A laboratory chiller shows its coolant pressure on a round gauge, set in a moulded plastic front. This part holds the gauge from behind. Depths count rearward from the face on which the gauge's bezel seats.

- The front is 3 mm thick there and has a 50.6 mm hole. Behind, a flat ring surrounds the hole, out to 60 mm diameter.
- The gauge's case is 50 mm across and ends at 22 mm. A 14 mm square shank follows to 30 mm, then a G1/4 male stub to 42 mm.
- A hose fitting, 17 mm across flats, screws on to the stub. Tightening it must draw the bezel firmly on to its seat.
- The load is the pull of that fitting under a spanner.
- Indoors; some condensation is possible.
- 1,500 a year.

The hose fitting has to go on anyway, so it can also serve as the nut. The clamp is a U of 1.2 mm galvanised sheet, laser cut and bent twice, with a 13.5 mm hole for the stub and no thread of its own.

The legs are 28.7 mm long and stand on the back of the plastic front. That puts the inside of the web at 30.5 mm, which is 0.5 mm clear of the gauge's shank. The fitting therefore pulls the bezel tight before the shank can touch the web. The web gives about 0.6 mm per 100 N, so at some 80 N, with a slight set beside the hole, it comes to rest on the shank, which bears the rest of the spanner's pull. Those 80 N are what holds the bezel, over 80 times the weight of the 95 g gauge. Beyond the web, 10.3 mm of stub is left for the fitting.

The U is 55 mm wide outside and 52.6 mm inside, so it passes the 50 mm case with 1.3 mm on each side. At 22 mm deep, the corners of its feet lie 29.6 mm from the axis, just inside the flat ring's 30 mm.

CAD program (OpenSCAD, mm):

```openscad
// Gauge clamp. z = 0 is the rear face of the web, 31.7 mm behind the bezel's seat; z points rearward.

$fn = 96;

SIDES = [-1, 1];
CLEAR_G14 = 13.5;
SKIN = 1.2;
FASCIA_WALL = 3;
GAUGE_BACK = 30;
GAUGE_CLAMP = [55, 22];
CLAMP_BACK = GAUGE_BACK + 0.5 + SKIN;  // the clamp stands off the gauge, so that the barb draws the bezel tight
eps = 0.01;

// A rectangle with its two top corners rounded.
module arch(half, bottom, top, radius) {
    hull() {
        for (s = SIDES)
            translate([s * (half - radius), top - radius])
                circle(radius);
        translate([-half, bottom])
            square([2 * half, top - radius - bottom]);
    }
}

// A sheet channel that opens downward.
module channel(half, width, high, t = SKIN) {
    rotate([90, 0, 0])
        linear_extrude(width, center = true)
            difference() {
                arch(half, -high, 0, 2 * t);
                arch(half - t, -high - eps, -t, t);
            }
}

module clamp() {
    difference() {
        channel(GAUGE_CLAMP[0] / 2, GAUGE_CLAMP[1], CLAMP_BACK - FASCIA_WALL);
        translate([0, 0, -SKIN - eps])
            cylinder(d = CLEAR_G14, h = SKIN + 2 * eps);
    }
}

clamp();
```
